On one side of a robot's wrist two gears run in oil in a pair of round pockets, each 82 mm across and 76 mm apart, open to a flat machined face that has to be closed and opened again for service. With the first pocket's centre as origin and x toward the second, the face has M4 threads, 9 mm deep, at (0, ±46), (38, ±43) and (111, ±29), and its metal extends at least 3.7 mm beyond the pockets; a turning shaft ends only 1 mm below it. Workpieces may knock against the closed side with about 500 N, the wrist should stay slim there, dust and splashes must stay out, and we use 1,200 a year.

A flat plate is enough, because nothing stands out of the pockets. It is laser-cut from 5052-H32 aluminium sheet and painted, so it needs no tooling.

The thickness follows from the shaft end 1 mm below. At 4 mm, a 500 N knock in the middle of an 82 mm pocket bends the plate by about 0.1 mm. At 2 mm it would be eight times as much, and nearly touch.

The outline is a belt round two circles of 52 mm radius, at x = 7 and x = 76. It leaves at least 3.7 mm of land for the liquid sealant round both pockets, or 2.75 mm where the first pair of screw holes cuts into it and 2.25 mm where the last pair does, and about 3 mm of metal outside the first pair of screw holes. Six 4.5 mm holes match the threads, and low button heads keep that side of the wrist slim.

The model, in build123d:

```python
"""Twist cover."""

import math
from collections import namedtuple
from build123d import *

CLEARANCE = {3: 3.4, 4: 4.5, 5: 5.5, 6: 6.6, 8: 9, 10: 11, 12: 13.5}
Gear = namedtuple("Gear", "module teeth shift")
TILT_PINION = Gear(1, 38, 0)
TILT_WHEEL = Gear(1, 114, 0)
CROSS_X = (TILT_PINION.teeth + TILT_WHEEL.teeth) * TILT_WHEEL.module / 2
RIGHT_COVER_T = 4
RIGHT_R = 52


def polar(r, angle, about=(0, 0)):
    return (about[0] + r * math.cos(math.radians(angle)), about[1] + r * math.sin(math.radians(angle)))


def both(points):
    """The points and their mirror images in y."""
    return [(x, side * y) for x, y in points for side in (1, -1)]


def joined(arcs):
    """A face from arcs (start, middle, end, and so on) or sharp corners (point,), with straight lines between them."""
    edges = []
    for arc, following in zip(arcs, arcs[1:] + arcs[:1]):
        edges += [Edge.make_three_point_arc(*arc[k:k + 3]) for k in range(0, len(arc) - 1, 2)]
        edges += [Edge.make_line(arc[-1], following[0])] if (Vector(arc[-1]) - Vector(following[0])).length > 1e-6 else []
    return Face(Wire(edges))


def hull(circles, grow=0):
    """The outline that a belt takes round circles (x, y, r), listed anticlockwise; a negative radius presses in from outside."""
    normals = [math.degrees(math.atan2(v - y, u - x) - math.acos((r - s) / math.hypot(u - x, v - y))) for (x, y, r), (u, v, s) in zip(circles, circles[1:] + circles[:1])]
    spans = [(a, (b - a) % 360 - 360 * (c[2] < 0)) for a, b, c in zip(normals[-1:] + normals, normals, circles)]
    return joined([tuple(polar(r + grow, a + f * span, (x, y)) for f in (0, 0.5, 1)) for (x, y, r), (a, span) in zip(circles, spans)])


CROSS = [(CROSS_X, 0)]
RIGHT_PLAN = [(7, 0, RIGHT_R), (CROSS_X, 0, RIGHT_R)]
RIGHT_SCREWS = both([(0, 46), (CROSS_X / 2, 43), polar(45.5, 40, CROSS[0])])


def twist_cover_blank():
    with BuildSketch() as blank:
        add(hull(RIGHT_PLAN))
        with Locations(*RIGHT_SCREWS):
            Circle(CLEARANCE[4] / 2, mode=Mode.SUBTRACT)
    return blank.sketch


with BuildPart() as part:
    extrude(twist_cover_blank(), RIGHT_COVER_T, dir=(0, 0, 1))

result = part.part
```
